- Carries a three-wheel cluster on a stair-climbing hand truck. 100,000 a year.
- Datum: the outer face of a glass-filled nylon carrier arm. The axle is held in a boss 17 mm long behind that face. The boss's bore and inner end can be shaped to suit.
- Outside the face come a 1 mm shim, then the cluster's nylon hub, 35.4 mm long, which turns on the axle with 0.6 mm of end float. The hub is 20 mm across at its ends.
- The cluster must come off from outside, and the fastener must not squeeze the hub.
- Load: 350 N, centred 23 mm outside the face, with knocks.
- The hub turns 120 degrees a step, slowly. The axle must not turn in the arm.
- Wet, salted pavements.

Bending at the boss face is 350 × 23 = 8 Nm. At 13.85 mm diameter that is 31 MPa, low enough for soft cold-heading steel and for knocks, and it leaves the hub 3 mm of wall.

The axle is cold headed, which suits a plain stepped pin with a head at this number. Its first 15 mm measure 14.08 mm, a press fit in a bore reamed to 14 mm. The rest is 13.85 mm, for a running fit.

The hexagon head, 18 mm across flats, sits in a matching recess, 2 mm deep, at the boss's inner end, which leaves 15 mm of bore. It can't turn while the end screw is tightened, and it can't be pulled out through the boss.

The shank is 52 mm long: 15 in the boss, then 1 + 35.4 + 0.6. A washer therefore clamps on the axle's own end and the hub stays free. The end is tapped M8, 17 mm deep. The drilling stops 15 mm short of the boss face, so the loaded section is solid. Zinc plating delays rust, but salt and the hub's rubbing wear it through in time. The journal must therefore be coated with waterproof grease before the hub goes on, and again whenever the cluster comes off.

CAD program (CadQuery, mm):

```python
"""Stub axle. Z = 0 is under the head, 15 mm behind the arm's outer face; +Z points outward."""

import cadquery as cq

POST_X = 171
ARM_IN = 2.5
ARM_OUT = 19.5
TRACK_X = 213.5
WHEEL_W = 22
SPIDER_T = 1.5
SHIM_T = 1
END_FLOAT = 0.3
HUB_W = WHEEL_W + 2 * SHIM_T
AXLE_D, AXLE_FLATS, AXLE_HEAD, AXLE_SEAT = 14, 18, 4, ARM_IN + 2
AXLE_THREAD, AXLE_CORE, AXLE_TAP, AXLE_DRILL = 8, 6.8, 17, 22
AXLE_GRIP, AXLE_PLAY = 0.08, 0.15  # in reamed bores: tight in the carrier, running in the hub
CLUSTER_OUT = HUB_W / 2 + SPIDER_T
HUB_OUT = CLUSTER_OUT + 0.2
AXLE_L = TRACK_X + HUB_OUT + END_FLOAT - POST_X - AXLE_SEAT


def turned(corners, arc=360):
    """Corners (r, z) revolved about Z."""
    return cq.Workplane("XZ").polyline(corners).close().revolve(arc, (0, 0, 0), (0, 1, 0))


def axle_shank():
    """Corners (r, z) from under the head: the seat in the carrier, then the hub's journal."""
    seat, journal, step = (AXLE_D + AXLE_GRIP) / 2, (AXLE_D - AXLE_PLAY) / 2, ARM_OUT - AXLE_SEAT
    return [(seat, 0), (seat, step - 0.5), (journal, step), (journal, AXLE_L - 0.5), (journal - 0.5, AXLE_L), (0, AXLE_L)]


core = AXLE_CORE / 2
drill = turned([(0, 0), (core, 0), (core, 2 - AXLE_DRILL), (0, -AXLE_DRILL)])
axle = (
    cq.Workplane("XY")
    .polygon(6, 2 * AXLE_FLATS / 3**0.5)
    .extrude(-AXLE_HEAD)
    .union(turned([(0, 0), *axle_shank()]))
    .faces(">Z")
    .workplane(origin=(0, 0, AXLE_L))
    .hole(AXLE_THREAD, AXLE_TAP)
    .cut(drill.translate((0, 0, AXLE_L)))
)

result = axle
```
